This part divides the cabinet of a refrigerated bath: the tank's foam tub, 235 x 432 mm at its base, stands on it and must be held at the front to at least 120 mm height, while the cooling machinery runs in warm, damp air below. With x from the middle, y from the cabinet front and z from the tub's underside, the side panels' inner faces lie at x = ±140.9 with 4.2 mm holes at y = 55.5 and 395.5, z = 10.8; their edges leave y = 2.6 to 448.4 free, and panel clips reach back to y = 10.4 at x = ±129, z = 160 to 171. Three tubes pass at (-62, 364), (62, 364) and (-25, 366) in grommets for 14 mm holes, an M16 cable gland sits at (67, 414), a foam air seal presses up at y = 4 to 13, the load is at most 120 N, and 2,000 are needed a year.

The shelf must carry 120 N, close off the machinery and hold the tub. One tray of 1.21 mm galvanised steel, laser-cut and bent, does all three, and the zinc suits the damp air.

It measures 281.9 x 445 mm, so it touches both side panels and keeps 0.4 mm or more from their turned-in edges. Side and rear flanges are 20 mm high. Each side flange has two 2.7 mm pilot holes for 3.5 mm tapping screws, and each screw carries about 30 N.

The front flange is 144 mm high overall, which puts its edge 143 mm above the tub's underside. That retains the tub well past the 120 mm asked, with about 3 mm of play at the edge, and stops 17 mm below the panel clips, which would otherwise foul it.

All flanges point up, so the underside stays flat for the air seal. The three tube holes are 14 mm for the grommets, and the gland's hole is 16.2 mm.

The model, in FreeCAD:

```python
"""Shelf; z counts from the bench here, and the tub's underside lies at z = 309.21."""

import math
import FreeCAD as App
import Part
from FreeCAD import Vector

SHEET = 1.21
PILOT = 2.7
DECK_W = 287
DEPTH = 451
COAT_PLAY = 0.15
SIDE_X = DECK_W / 2 - SHEET - COAT_PLAY
INNER_W = 2 * (SIDE_X - SHEET)
INNER_D = 445
RIM = 20
SHELF_Z = 308
SHELF_FRONT_H = 144
DRAIN_X = -25
DRAIN_Y = 366
DUCT_AT = (67, 414)
GROMMET_HOLE = 14
TAIL_X = 62
TAIL_Y = 364
X = Vector(1, 0, 0)
Z = Vector(0, 0, 1)
BOTH = (-1, 1)

FLOOR_TUBES = [(-TAIL_X, TAIL_Y), (TAIL_X, TAIL_Y), (DRAIN_X, DRAIN_Y)]
SHELF_SCREWS = [(s * SIDE_X, DEPTH / 2 + y, SHELF_Z + 12) for s in BOTH for y in (-170, 170)]


def holes(places, d, way, reach=5):
    return [Part.makeCylinder(d / 2, 2 * reach, Vector(*at) - way * reach, way) for at in places]


def flange(length, t, height):
    """A bend of radius t that starts on the x axis and rises toward +y, to a height."""
    def point(y, z):
        return Vector(-length / 2, y, z)

    def bend(r):
        k = r * math.sqrt(0.5)
        return Part.Arc(point(0, 2 * t - r), point(k, 2 * t - k), point(r, 2 * t)).toShape()

    profile = Part.Wire([
        bend(2 * t),
        Part.makeLine(point(2 * t, 2 * t), point(2 * t, height)),
        Part.makeLine(point(2 * t, height), point(t, height)),
        Part.makeLine(point(t, height), point(t, 2 * t)),
        bend(t),
        Part.makeLine(point(0, t), point(0, 0)),
    ])
    return Part.Face(profile).extrude(X * length)


def tray(w, d, t, left, right, front, back):
    """A sheet on z = 0 with flanges of these heights; w and d are taken over the flanges."""
    x, y = w / 2 - 2 * t, d / 2 - 2 * t
    sheet = Part.makeBox(2 * x, 2 * y, t, Vector(-x, -y, 0))
    flanges = []
    for height, at, turn, length in (
        (left, (-x, 0), 90, 2 * y),
        (right, (x, 0), -90, 2 * y),
        (front, (0, -y), 180, 2 * x),
        (back, (0, y), 0, 2 * x),
    ):
        side = flange(length, t, height)
        side.Placement = App.Placement(Vector(*at, 0), App.Rotation(Z, turn))
        flanges.append(side)
    return sheet.multiFuse(flanges).removeSplitter()


shelf = tray(INNER_W, INNER_D, SHEET, RIM, RIM, SHELF_FRONT_H, RIM)
shelf = shelf.translated(Vector(0, DEPTH / 2, SHELF_Z))
cutters = holes(SHELF_SCREWS, PILOT, X)
cutters += holes([(*at, SHELF_Z) for at in FLOOR_TUBES], GROMMET_HOLE, Z)
cutters += holes([(*DUCT_AT, SHELF_Z)], 16.2, Z)  # M16 cable gland

result = shelf.cut(cutters)
Part.show(result)
```
